- One of two columns between which a delivery robot's three trays hang. 600 a year; the front column can share its section.
- Datum: its foot, on a 6 mm steel deck that can be reached from below only.
- Trays: each hangs on a bracket with two M5 screws, 55 mm either side of the middle, at heights 30, 322 and 614 mm on the face toward the trays. Each bracket may bring 200 N, acting 45 mm out.
- Top: a plastic cap, held by two M4 screws at ±55, 795 mm up on the same face.
- Each narrow edge shows a light strip, 10 mm wide and 2.1 mm thick, behind a clear cover that must come out for repair.
- Someone may push the top with 80 N in any direction.
- Room: 220 x 35 mm, 820 mm high. Wiped daily.

Ribs for the threads and channels for the lights run the full height, so an extrusion gets both from one die. I use 6063-T6, 204 x 30 mm with 2.5 mm walls, sawn to 800 mm and powder coated.

An 80 N push across the thin direction bends the foot with 64,000 N mm. The two broad walls give about 180,000 mm⁴, so the stress is near 5 MPa. Two inner webs tie those walls together.

M5 would get only three turns in a 2.5 mm wall. Behind the screw lines at ±55 the wall therefore thickens to 7.5 mm, for nine turns. The cap's M4 threads use the same ribs.

Four round ports near the corners are tapped M6, 20 mm deep, and take screws from under the deck.

Each edge has a T-shaped groove, 13.6 mm wide at the mouth and 16.6 mm at the floor, 4.5 mm deep. The strip lies on its floor, and the undercut holds a cover that slides in from the end.

The part in FreeCAD (millimetres):

```python
"""Rear upright."""

import math
import FreeCAD as App
import Part
from FreeCAD import Vector

SIDES = (-1, 1)


def four(x, y):
    """The four corners of a pattern that is symmetric both ways."""
    return [(i * x, j * y) for j in SIDES for i in SIDES]


CASTOR_H = 87
PLATE_T = 4
PLATE_TOP = CASTOR_H + PLATE_T
POST_L = 177
DECK_T = 6
DECK_Z = PLATE_TOP + POST_L
DECK_TOP = DECK_Z + DECK_T
UPRIGHT_W = 204
UPRIGHT_D = 30
UPRIGHT_L = 800
UPRIGHT_R = 2.5
UPRIGHT_TOP = DECK_TOP + UPRIGHT_L
UPRIGHT_WALL, UPRIGHT_WEB_X, RIB_W, RIB_T = 2.5, 27, 9, 7.5  # ribs take the trays' threads
PORTS, PORT_D, PORT_THREAD = four(86, 7.5), 5, 20  # screw ports, tapped M6
GROOVE_MOUTH, GROOVE_DEEP = 13.6, 4.5
GROOVE_FLOOR, GROOVE_LIP = 16.6, 2.5  # undercut for the light cover's feet
CAP_Z = 1064
CAP_SCREW_Z = (CAP_Z + UPRIGHT_TOP) / 2
TRAY_Z = [320 + k * 292 for k in range(3)]
ANGLE_SCREW_X = 55
ANGLE_SCREW_Z = -16


def through(places, d, axis, depth):
    """Round holes along the axis, to a depth, as solids to take away."""
    return [Part.makeCylinder(d / 2, depth, place, axis) for place in places]


def round_long_edges(shape, radius):
    """Fillet the edges that run the length of the upright."""
    return shape.makeFillet(radius, [e for e in shape.Edges if e.BoundBox.ZLength > UPRIGHT_L / 2])


def both_sides(shape):
    """The shape and its mirror image across the upright's middle."""
    return [shape, shape.mirror(Vector(0, 0, 0), Vector(1, 0, 0))]


def light_groove():
    """The light groove's T section; x = 0 is the upright's edge."""
    mouth, floor, lip = GROOVE_MOUTH / 2, GROOVE_FLOOR / 2, GROOVE_LIP
    half = [(0, mouth), (-lip, mouth), (-lip, floor), (-GROOVE_DEEP, floor)]
    return half + [(x, -y) for x, y in reversed(half)]


def side_void():
    """The void between a web and the light groove, around the rib and the screw ports."""
    wall, face = UPRIGHT_WALL, UPRIGHT_D / 2 - UPRIGHT_WALL
    web = UPRIGHT_WEB_X + wall / 2
    end = UPRIGHT_W / 2 - GROOVE_DEEP - wall
    rise = RIB_T - wall
    x, y = PORTS[-1]
    r = PORT_D / 2 + wall + 0.5
    port_x = x - math.sqrt(r**2 - (face - y) ** 2)  # where the port's wall meets the face

    inner = [
        Vector(port_x, -face, 0),
        Vector(web, -face, 0),
        Vector(web, face, 0),
        Vector(ANGLE_SCREW_X - RIB_W / 2 - rise, face, 0),
        Vector(ANGLE_SCREW_X - RIB_W / 2, face - rise, 0),
        Vector(ANGLE_SCREW_X + RIB_W / 2, face - rise, 0),
        Vector(ANGLE_SCREW_X + RIB_W / 2 + rise, face, 0),
        Vector(port_x, face, 0),
    ]
    # ties each port into its corner
    outer = [Vector(x + r, y, 0), Vector(end, y, 0), Vector(end, -y, 0), Vector(x + r, -y, 0)]
    edges = Part.makePolygon(inner).Edges
    edges.append(Part.Arc(inner[-1], Vector(x, y - r, 0), outer[0]).toShape())
    edges += Part.makePolygon(outer).Edges
    edges.append(Part.Arc(outer[-1], Vector(x, r - y, 0), inner[0]).toShape())
    void = Part.Face(Part.Wire(edges)).extrude(Vector(0, 0, UPRIGHT_L))
    return round_long_edges(void, 1)


def middle_void():
    """The void between the two webs."""
    w, d = 2 * UPRIGHT_WEB_X - UPRIGHT_WALL, UPRIGHT_D - 2 * UPRIGHT_WALL
    return round_long_edges(Part.makeBox(w, d, UPRIGHT_L, Vector(-w / 2, -d / 2, 0)), 1)


UPRIGHT_HOLES = [Vector(i * ANGLE_SCREW_X, 0, z + ANGLE_SCREW_Z - DECK_TOP) for z in TRAY_Z for i in SIDES]
CAP_HOLES = [Vector(i * ANGLE_SCREW_X, 0, CAP_SCREW_Z - DECK_TOP) for i in SIDES]


def upright():
    body = Part.makeBox(UPRIGHT_W, UPRIGHT_D, UPRIGHT_L, Vector(-UPRIGHT_W / 2, -UPRIGHT_D / 2, 0))
    body = round_long_edges(body, UPRIGHT_R)

    points = [Vector(UPRIGHT_W / 2 + x, y, 0) for x, y in light_groove()]
    groove = Part.Face(Part.makePolygon(points + points[:1])).extrude(Vector(0, 0, UPRIGHT_L))
    body = body.cut(both_sides(groove))
    body = body.cut(both_sides(side_void()) + [middle_void()])

    ports = [Vector(x, y, 0) for x, y in PORTS]
    body = body.cut(through(ports, PORT_D, Vector(0, 0, 1), UPRIGHT_L))
    body = body.cut(through(UPRIGHT_HOLES, 5, Vector(0, 1, 0), UPRIGHT_D))
    return body.cut(through(ports, 6, Vector(0, 0, 1), PORT_THREAD))


result = upright().cut(through(CAP_HOLES, 4, Vector(0, 1, 0), UPRIGHT_D))
Part.show(result)
```
